This part joins a size 040 worm gearbox to the cast body of a tool magazine, and has to bring the output shaft back to the same place whenever the drive has been off. The gearbox has a 60 mm spigot, 2.5 mm high, and four M6 threads on a 75 mm circle at 45°; the body offers four pads, 22 mm across and tapped M8, in a plane 12 mm in front of the gearbox's face, at 38 mm to either side of the shaft's axis, 64 mm below and 86 mm above it. A 40 mm hub on the shaft turns in the middle and ends 4 mm short of the gearbox's face, the gearbox case reaches from 50 mm below the axis to 71.5 mm above it, gearbox and motor weigh 8.4 kg, the torque reaches 45 N m, with 45 / 0.025 = 1.8 kN sideways, and we build 400 a year.

The gearbox's threads lie close round its shaft and the body's pads lie further out, so a flat adapter between them is enough. I mill it from 6061 aluminium, 100 × 170 mm, and 12 mm thick to fill the distance.

A 60 mm bore right through takes the gearbox's spigot, and leaves 10 mm round the turning hub. Four 6.6 mm holes on the 75 mm circle hold the gearbox. The four 9 mm holes to the body lie above and below its case, where a key still reaches the M8 screws from behind.

Screws in clearance holes don't locate anything. So two diagonal holes are counterbored to 12 mm, 6.5 mm deep, for hollow dowels round their screws. One seat is round, and the other is a slot with 1 mm of float toward the first, so the plate goes on even if the distances differ a little. The other half of each dowel is pressed into the body's pad. The dowels stand 168 mm apart and only locate; the load goes through the friction under the four M8 screws.

The part in OpenSCAD (millimetres):

```openscad
// Reducer plate. The origin lies on the output shaft's axis in the gearbox's middle,
// 36.5 mm behind the face that takes the plate; x points right, y to the rear and z up.

$fn = 96;
eps = 0.01;

REDUCER_DOWEL = [9, 12, 12];
DOWEL_FLOAT = 1;  // of the second seat, along the line between the dowels
REDUCER_SIDE = 36.5;
REDUCER_PLATE_T = 12;
REDUCER_SPIGOT = 60;
REDUCER_PLATE = [[-50, 50], [-74, 96]];  // x and z
REDUCER_PLATE_XZ = [for (x = [-38, 38], z = [-64, 86]) [x, z]];
FLANGE_SCREW_R = 37.5;
REDUCER_DOWELS = [REDUCER_PLATE_XZ[0], REDUCER_PLATE_XZ[3]];

// Diameter and depth of the counterbore for half of a hollow dowel.
seat_d = REDUCER_DOWEL[1];
seat_depth = REDUCER_DOWEL[2] / 2 + 0.5;

// A rounded rectangle between the given limits.
module rounded(us, vs, corner) {
    translate([us[0] + corner, vs[0] + corner])
        offset(r = corner)
            square([us[1] - us[0] - 2 * corner, vs[1] - vs[0] - 2 * corner]);
}

// A chamfer that widens a hole toward z = 0.
module lead_in(d, size = 0.5) {
    translate([0, 0, -eps])
        cylinder(h = size + 2 * eps, r1 = d / 2 + size + eps, r2 = d / 2 - eps);
}

// A round-ended slot along x.
module slot(length, width) {
    hull()
        for (side = [-1, 1])
            translate([side * (length - width) / 2, 0])
                circle(d = width);
}

// A hole and a slot, so that the plate goes on if the dowels' distance is up to 0.5 mm off.
module locating_seats(places) {
    way = places[0] - places[1];
    translate([0, 0, REDUCER_PLATE_T - seat_depth])
        linear_extrude(seat_depth + eps) {
            translate(places[0])
                circle(d = seat_d);
            translate(places[1])
                rotate(atan2(way[1], way[0]))
                    slot(seat_d + DOWEL_FLOAT, seat_d);
        }
}

// The plate's outline and through holes, seen from the front.
module outline() {
    difference() {
        rounded(REDUCER_PLATE[0], REDUCER_PLATE[1], 6);
        circle(d = REDUCER_SPIGOT);  // worm box 040 spigot
        for (place = REDUCER_PLATE_XZ)
            translate(place)
                circle(d = 9);
        for (angle = [45 : 90 : 315])
            rotate(angle)
                translate([FLANGE_SCREW_R, 0])
                    circle(d = 6.6);
    }
}

module plate() {
    difference() {
        linear_extrude(REDUCER_PLATE_T)
            outline();
        lead_in(REDUCER_SPIGOT);
        locating_seats(REDUCER_DOWELS);
    }
}

translate([0, -REDUCER_SIDE, 0])
    rotate([90, 0, 0])
        plate();
```
